We need the link between shoulder and elbow of a welding robot, 400 a year. Datum: shoulder axis, x across the robot (outward negative), y rearward, z up the link.

- Shoulder reducer: output face at x = −66, 112 mm pilot, eight M10 threads on 78 mm. Peak 1,370 N m.
- Elbow reducer: parallel axis at z = 590, face at x = −58, 94 mm pilot, eight M8 on 62 mm. Peak 610 N m.
- Both reducers cover their screws from inboard. One 8 mm pin head per reducer sets the angle.
- A 5 mm steel ring lies under each reducer's screw heads, 101 mm across at the shoulder and 79 mm at the elbow.
- The shoulder housing, 182 mm across, ends at x = −58.
- Two 22 mm stop pins, pressed 52 mm deep from inboard, at (y, z) = (0, 116) and (−33, 500). Bent pins must be replaceable.
- A cable sleeve is clamped outboard with M6 screws at z = 200 and 440; an M6 earth point lies between.
- Two clips hold a gas hose outboard, in 6.8 mm holes at y = −24, z = 160 and 460.
- Each reducer is greased from outboard through an M6 nipple on its axis.
- The mastering gauge's 4 mm pins enter at x = −90: from the front at z = 0, from the rear at z = 566.
- Light, stiff, closed against spatter.

The link moves with the shoulder, so it is aluminium, and a closed box gives the most stiffness for its mass. I sand-cast it in A356-T6 over a core, with 9 mm walls.

The narrowest part is about 106 × 57 mm. Even if the full 1,370 N m reached it, a section modulus near 60,000 mm³ would keep the stress around 23 MPa, against a yield of 165.

The reducer screws can only go in from outboard. Each hub therefore has an open mouth on that side and a floor, 20 mm thick at the shoulder and 18 mm at the elbow. Tapped rims round the mouths take covers. On the inboard side, 2 mm recesses centre the reducers.

Cast pillars, about 40 mm across, run from wall to wall to hold the stop pins. An 8 mm hole behind each lets a bent pin be driven out.

Both hubs are milled in one holding from each side, which keeps the axes parallel.

Four 6.8 mm holes through both walls hold the casting on the mill. The hose clips close two of their eight mouths. Left open, the other six would let spatter into the box, so they are tapped M8, for which 6.8 mm is the tapping drill, and closed with M8 × 8 set screws. These sit flush in the 9 mm walls, in thread locker.

The part in build123d (millimetres):

```python
"""Lower arm."""

import math
from bisect import bisect
from collections import namedtuple
from functools import cache
from itertools import accumulate
from build123d import *

DRILL_POINT, JIG_POINT = 140, 118
Holes = namedtuple("Holes", "spots way d depth tap head sink pitch reamed point", defaults=(0, 0, 0, 0, 0, 0, False, DRILL_POINT))
Seat = namedtuple("Seat", "at way steps")
LEAD_IN = 0.5
FIT = (LEAD_IN, LEAD_IN)
PITCH = {3: 0.5, 4: 0.7, 5: 0.8, 6: 1.0, 8: 1.25, 10: 1.5, 12: 1.75, 16: 2.0}
CLEARANCE = {3: 3.4, 4: 4.5, 5: 5.5, 6: 6.6, 8: 9, 10: 11, 16: 18}
X, Y, Z = Vector(1, 0, 0), Vector(0, 1, 0), Vector(0, 0, 1)


def frame(origin, z_dir, x_dir, turn=0):
    """A unit's place in its link, turned about its own axis."""
    return Plane(Plane(origin, x_dir=x_dir, z_dir=z_dir).location * Rot(0, 0, turn))


def polar(radius, angle):
    return radius * math.cos(math.radians(angle)), radius * math.sin(math.radians(angle))


def ring(plane, z, pcd, count, start=0, keep=None):
    """Evenly spaced places on a bolt circle; keep names those that are used."""
    return [plane.from_local_coords((*polar(pcd / 2, start + 360 * k / count), z)) for k in keep or range(count)]


def zero_hole(at, way):
    """One of a pair across a joint. With the joint at zero the two are parallel and take the pins of the mastering gauge."""
    return Holes([Vector(at)], way, 4, 6, reamed=True, point=JIG_POINT)


ARM_LENGTH = 590
Cycloid = namedtuple("Cycloid", "od body flange_from flange_to length pcd screws screw carrier out_pcd out_screws out_screw shaft grams")
J2_CYCLOID = Cycloid(166, 134, 20, 38, 68, 150, 12, 8, 112, 78, 8, 10, 35, 7400)
J3_CYCLOID = Cycloid(145, 114, 18, 34, 60, 130, 12, 6, 94, 62, 8, 8, 35, 4400)
DOWEL_ANGLE = 22.5
CARRIER_RECESS = 2
DIAMOND_SHANK = (6, 8)
Fitting = namedtuple("Fitting", "thread pitch bore conduit")
HARNESS_FITTING = Fitting(36, 2, 29, 35)
STOP_PIN = 22
STOP_PIN_LENGTH = 52
STOP_BOSS = 40
BUFFER = 44
KNOCK_OUT = 8
SLEEVE = HARNESS_FITTING.conduit
CLAMP_REACH = 9
STOCK = 3
DRAFT = 2
EARTH_BOSS = 16  # each earth core has a boss of its own, faced and left bare
J2_FACE, J3_FACE = -66, -58  # the carriers' output faces
J2_STOP_R = 116
ARM_PARTING, ARM_WALL = -90, 9
ARM_ROWS = [(*row, 5, ARM_PARTING) for row in [
    (-80, -80, 80, -136, -69), (15, -79, 79, -138, -69), (70, -70, 70, -144, -72), (140, -64, 62, -149, -75), (270, -60, 56, -150, -75),
    (400, -58, 50, -139, -72), (500, -56, 50, -123, -66), (575, -62, 62, -111, -61), (654, -64, 64, -109, -61)]]
ArmHub = namedtuple("ArmHub", "z unit face seat cap boss opening cap_pcd")  # x of the carrier's face, the screws' seat and the cap
J2_HUB = ArmHub(0, J2_CYCLOID, J2_FACE, -86, -146, 138, 108, 123)
J3_HUB = ArmHub(ARM_LENGTH, J3_CYCLOID, J3_FACE, -76, -118, 114, 86, 100)
J3_STOP_R = 96
J3_STOP_ANGLE = 20


def hub_frame(hub):
    return frame((hub.face, 0, hub.z), X, Y)


def hub_inside(hub):
    return Seat((hub.face + CARRIER_RECESS, 0, hub.z), X, [(hub.boss + 12, 0), (hub.unit.carrier, CARRIER_RECESS, FIT)])


def hub_outside(hub):
    return Seat((hub.cap, 0, hub.z), -X, [(hub.boss + 6, 0), (hub.opening - 6, hub.seat - hub.cap)])


def hub_holes(hub):
    return Holes(ring(hub_frame(hub), hub.seat - hub.face, hub.unit.out_pcd, hub.unit.out_screws), -X, CLEARANCE[hub.unit.out_screw], hub.face - hub.seat)


def hub_dowel(hub):
    return Holes(ring(hub_frame(hub), 0, hub.unit.out_pcd, 1, DOWEL_ANGLE), X, DIAMOND_SHANK[0], hub.face - hub.seat + 1, reamed=True)


def hub_grease(hub):
    return Holes([Vector(hub.seat, 0, hub.z)], -X, depth=hub.face - hub.seat + 2, tap=6)


def cap_holes(hub):
    return Holes(ring(hub_frame(hub), hub.cap - hub.face, hub.cap_pcd, 4, 45), -X, depth=8, tap=4)


J3_STOP_DOWN, J3_STOP_AHEAD = polar(J3_STOP_R, J3_STOP_ANGLE)
ARM_STOPS = [Seat(at, X, [(BUFFER + 6, 0)]) for at in ((-62, 0, J2_STOP_R), (-60, -J3_STOP_AHEAD, ARM_LENGTH - J3_STOP_DOWN))]
ARM_STOP_HOLES = Holes([Vector(seat.at) for seat in ARM_STOPS], X, STOP_PIN, STOP_PIN_LENGTH + 1, reamed=True, point=JIG_POINT)
KNOCK_OUT_HOLES = [Holes([spot], X, KNOCK_OUT, depth) for spot, depth in zip(ARM_STOP_HOLES.spots, (88, 66))]  # a bent pin is driven out from behind
ARM_ZEROS = zero_hole((ARM_PARTING, -80, 0), -Y), zero_hole((ARM_PARTING, 62, ARM_LENGTH - 24), Y)
SLEEVE_Y, SLEEVE_BOSS = 30, 20  # the harness runs up the arm's outer face
SLEEVE_CLAMPS = [frame((x, SLEEVE_Y, z), -X, -Y) for x, z in ((-152, 200), (-137, 440))]
SLEEVE_SEATS = [Seat(at.from_local_coords((SLEEVE / 2 + CLAMP_REACH, 0, 0)), -X, [(SLEEVE_BOSS + 4, 0)]) for at in SLEEVE_CLAMPS]
SLEEVE_HOLES = Holes([seat.at for seat in SLEEVE_SEATS], -X, depth=16, tap=6)
ARM_EARTH_SEAT = Seat(Vector(SLEEVE_CLAMPS[0].origin.X, -2, 280), -X, [(EARTH_BOSS + 4, 0)])
ARM_EARTH_HOLE = Holes([ARM_EARTH_SEAT.at], -X, depth=14, tap=6)
ARM_FOOT = SLEEVE_CLAMPS[0].origin.X - 2  # the J2 boss is cast level with the clamp's, so that the arm lies flat on the mill
ARM_CLAMP_Y = (-24, 24)
ARM_CLAMP_Z = (160, 460)
ARM_CLAMP_HOLES = Holes([Vector(-60, y, z) for y in ARM_CLAMP_Y for z in ARM_CLAMP_Z], X, 6.8, 91)  # they hold the casting on the mill; two then take the gas hose's clips
# Their other six mouths, four inboard and two outboard, are tapped right through the wall and closed with M8 x 8 set screws. Depths count from clear of the wall
ARM_PLUG_HOLES = [Holes(ARM_CLAMP_HOLES.spots, X, depth=28, tap=8), Holes([Vector(-152, ARM_CLAMP_Y[1], z) for z in ARM_CLAMP_Z], -X, depth=36, tap=8)]


def section(x, y0, y1, z0, z1, n, mid, slope, side):
    """The outline across X at x: y0 to y1 wide at height mid, z0 to z1 high. n: 2 an ellipse, 6 nearly square, (above, below). Both halves lean in by slope, the draft."""
    y, half, edges = (y0 + y1) / 2, (y1 - y0) / 2, []
    for high, power in zip((z1 - mid, z0 - mid), n):
        lean = min(slope * abs(high), 0.6 * half)
        turns = [k * math.pi / 400 for k in range(401)]
        rise = [abs(math.sin(t)) ** (2 / power) if 0 < k < 400 else 0 for k, t in enumerate(turns)]
        fine = [Vector(x, y + (half - lean * r) * math.copysign(abs(math.cos(t)) ** (2 / power), math.cos(t)), mid + high * r) for t, r in zip(turns, rise)]
        run = [0, *accumulate((b - a).length for a, b in zip(fine, fine[1:]))]
        spots = [(bisect(run, s := run[-1] * k / 12) - 1, s) for k in range(1, 12)]
        points = [fine[0], *(fine[i] + (fine[i + 1] - fine[i]) * ((s - run[i]) / (run[i + 1] - run[i])) for i, s in spots), fine[-1]]
        ways = [Vector(0, -lean, way * high).normalized() * (run[-1] / 12) for way in (1, -1)]
        edges.append(Edge.make_spline(points, ways, parameters=list(range(13)), scale=False))
    return Wire([edges[side < 0], Edge.make_line((x, y0, mid), (x, y1, mid))] if side else edges)


def rounded(s, depth, how):
    """Rows that close the end s over depth: a "dome", a barrel about "y" or "z", or "flat" with an edge of that radius."""
    x, y0, y1, z0, z1, n, mid = s
    y, out = (y0 + y1) / 2, []
    for f in (0.12, 0.2, 0.3, 0.4, 0.5, 0.6, 0.7, 0.8, 0.87, 0.93, 0.97, 0.99, 1):
        fy, fz = {"dome": (f, f), "y": (1, f), "z": (f, 1 - (1 - f) ** 4 * 1.3), "flat": (1, 1)}[how]
        edge = abs(depth) * (1 - f) * (how == "flat")
        out.append((x + depth * (1 - math.sqrt(1 - f * f)), y + (y0 - y) * fy + edge, y + (y1 - y) * fy - edge, mid + (z0 - mid) * fz + edge, mid + (z1 - mid) * fz - edge, n, mid))
    return out


def even(rows):
    """Rows at even steps, on curves that pass through the given ones and never overshoot them."""
    flat = [(*r[:5], *(r[5] if isinstance(r[5], tuple) else (r[5], r[5])), r[6]) for r in rows]
    steps = [math.hypot(b[0] - a[0], max(abs(v - u) for u, v in zip(a[1:5], b[1:5]))) for a, b in zip(flat, flat[1:])]
    rates = [[(v - u) / h for u, v in zip(a, b)] for a, b, h in zip(flat, flat[1:], steps)]
    slopes = [rates[0], *([2 * p * q / (p + q) if p * q > 0 else 0 for p, q in zip(a, b)] for a, b in zip(rates, rates[1:])), rates[-1]]
    out, count = [], min(max(round(sum(steps) / 15), 20), 40)
    for i in range(count):
        s, k = i * sum(steps) / (count - 1), 0
        while k < len(steps) - 1 and s > steps[k]:
            s, k = s - steps[k], k + 1
        t, h = s / steps[k], steps[k]
        r = [(1 + 2 * t) * (1 - t) ** 2 * a + t * (1 - t) ** 2 * h * p + t * t * (3 - 2 * t) * b + t * t * (t - 1) * h * q for a, b, p, q in zip(flat[k], flat[k + 1], slopes[k], slopes[k + 1])]
        out.append((*r[:5], (r[5], r[6]), r[7]))
    return out


def laid(rows, wall, start, end, past):
    """The rows, drawn in by the wall and with their ends closed."""
    if wall:
        def slope(k, i):
            a, b = rows[max(k - 1, 0)], rows[min(k + 1, len(rows) - 1)]
            return (b[i] - a[i]) / (b[0] - a[0])
        rows = [(r[0], *(r[i] + wall * math.hypot(1, slope(k, i)) * (1 if i % 2 else -1) for i in range(1, 5)), *r[5:]) for k, r in enumerate(rows)]
    for way, how in ((1, start), (-1, end)):
        first, rest = (rows[0], rows[1:]) if way > 0 else (rows[-1], rows[-2::-1])
        first = (first[0] + way * (wall if how else -past * bool(wall)), *first[1:])
        rows = ((rounded(first, way * max(how[0] - wall, 1), how[1]) if how else [first]) + rest)[::way]
    return even(rows)


def body(rows, wall=0.0, start=None, end=None, side=0, past=1.0, draft=2.0, at=Plane.XY):
    """A smooth solid along X through rows (x, y0, y1, z0, z1, n, mid), parted at mid. With wall: the room inside. side: only what lies above (1) or below (-1) the parting."""
    rows = [(*r[:6], r[6] - side * bool(wall)) for r in laid(rows, wall, start, end, past)]
    near = [(rows[max(k - 1, 0)], rows[min(k + 1, len(rows) - 1)]) for k in range(len(rows))]
    steep = [min(math.hypot(1, max(abs(b[1] - a[1]), abs(b[2] - a[2])) / (b[0] - a[0])), 4) for a, b in near]
    return Solid.make_loft([at * section(*r, math.tan(math.radians(draft)) * s, side) for r, s in zip(rows, steep)])


ALONG_Z = Plane((0, 0, 0), x_dir=Z, z_dir=X)  # rows run along z, are as wide as -y, and part across x


def half(points, plane=Plane.XY):
    """The half section (radius, height) of a round piece about the plane's z axis."""
    return Face(Wire.make_polygon([plane.from_local_coords((r, 0, z)) for r, z in points]))


def turn(points, plane=Plane.XY, mode=Mode.ADD):
    revolve(half(points, plane), Axis(plane.origin, plane.z_dir), mode=mode)


def looking(at, way):
    return Plane(Vector(at), z_dir=way)


def boss(at, way, d, height, edge=0.0, mode=Mode.ADD):
    """A cast boss that ends at a place, d across there and wider at its root."""
    root = d / 2 + height * math.tan(math.radians(DRAFT))
    top = [(d / 2, -edge), (d / 2 - edge, 0)] if edge else [(d / 2, 0)]
    turn([(0, -height), (root, -height), *top, (0, 0)], looking(at, way), mode)


def machine_seats(*seats, clear=12):
    cutters = []
    for seat in seats:
        points, above = [(0, clear)], clear
        for d, depth, *fit in seat.steps:
            mouth = min(above, 0)
            wide, long = fit[0] if fit else (0, 0)
            points += [(d / 2 + wide, above), (d / 2 + wide, mouth), (d / 2, mouth - long)] if fit else [(d / 2, above)]
            points.append((d / 2, above := -depth))
        cutters.append(Solid.revolve(half([*dict.fromkeys(points), (0, above)]), 360, Axis.Z).moved(looking(seat.at, seat.way).location))
    add(cutters, mode=Mode.SUBTRACT)


def drilled(holes):
    """The drill for a row of holes, and how deep its full diameter goes."""
    if holes.tap:
        pitch = holes.pitch or PITCH[holes.tap]
        return round(holes.tap - pitch + 0.01, 1), holes.depth + 2.5 * pitch
    return (holes.d - 0.2, holes.depth + 0.6) if holes.reamed else (holes.d, holes.depth + 0.5)


def drill_holes(*rows, clear=4):
    drills = []
    for holes in rows:
        d, deep = drilled(holes)
        size = (holes.tap or holes.d) / 2
        mouth = [(holes.head / 2, clear), (holes.head / 2, -holes.sink), (size, -holes.sink)] if holes.head else [(size, 0)]
        shank = [(size, -holes.depth), (d / 2, -holes.depth)] if holes.tap or holes.reamed else []
        points = [(0, mouth[0][1]), *mouth, *shank, (d / 2, -deep), (0, -deep - d / 2 / math.tan(math.radians(holes.point / 2)))]
        tool = Solid.revolve(half(points), 360, Axis.Z)
        drills += [tool.moved(looking(spot, holes.way).location) for spot in holes.spots]
    add(drills, mode=Mode.SUBTRACT)


ARM_ENDS = dict(start=(80, "z"), end=(64, "z"), at=ALONG_Z)


@cache
def lower_arm_pattern():
    with BuildPart() as arm:
        add(body(ARM_ROWS, **ARM_ENDS))
        for hub in (J2_HUB, J3_HUB):
            boss((hub.face + CARRIER_RECESS + STOCK, 0, hub.z), X, hub.boss, hub.face - ARM_PARTING, 1)
            top = ARM_FOOT if hub is J2_HUB else hub.cap - STOCK
            boss((top, 0, hub.z), -X, hub.boss, ARM_PARTING - STOCK - top, 1)
        for seat in ARM_STOPS:
            boss(Vector(seat.at) + X * 2, X, STOP_BOSS, 26, 1)
        for seat in SLEEVE_SEATS:
            boss(seat.at - X * 2, -X, SLEEVE_BOSS, 20, 1)
        boss(ARM_EARTH_SEAT.at - X * 2, -X, EARTH_BOSS, 10, 1)
    return arm.part


@cache
def lower_arm_core(print_length=35):
    with BuildPart() as core:
        add(body(ARM_ROWS, ARM_WALL, **ARM_ENDS))
        for hub in (J2_HUB, J3_HUB):
            boss((hub.cap + 16, 0, hub.z), X, hub.boss - 4, 30, 2, Mode.SUBTRACT)  # rim for the cap's screws
            boss((hub.seat - STOCK, 0, hub.z), -X, hub.opening - 10, 24, 2, Mode.SUBTRACT)  # floor for the carrier's screws
            turn([(0, -28), (hub.opening / 2, -28), (hub.opening / 2 - 2, print_length), (0, print_length)], looking((hub.cap, 0, hub.z), -X))
        for seat in ARM_STOPS:  # pillars from wall to wall for the stop pins
            turn([(0, -60), (STOP_BOSS / 2 + 2, -60), (STOP_BOSS / 2, 0), (STOP_BOSS / 2 + 1, 30), (0, 30)], looking((ARM_PARTING, *seat.at[1:]), X), Mode.SUBTRACT)
    return core.part


with BuildPart() as arm:
    add(lower_arm_pattern())
    add(lower_arm_core(), mode=Mode.SUBTRACT)
    for hub in (J2_HUB, J3_HUB):
        machine_seats(hub_inside(hub), hub_outside(hub))
        drill_holes(hub_holes(hub), hub_dowel(hub), hub_grease(hub), cap_holes(hub))
    machine_seats(*ARM_STOPS, *SLEEVE_SEATS, ARM_EARTH_SEAT)
    drill_holes(ARM_STOP_HOLES, SLEEVE_HOLES, ARM_EARTH_HOLE, ARM_CLAMP_HOLES, *ARM_ZEROS)
    drill_holes(*KNOCK_OUT_HOLES, *ARM_PLUG_HOLES)

result = arm.part
```
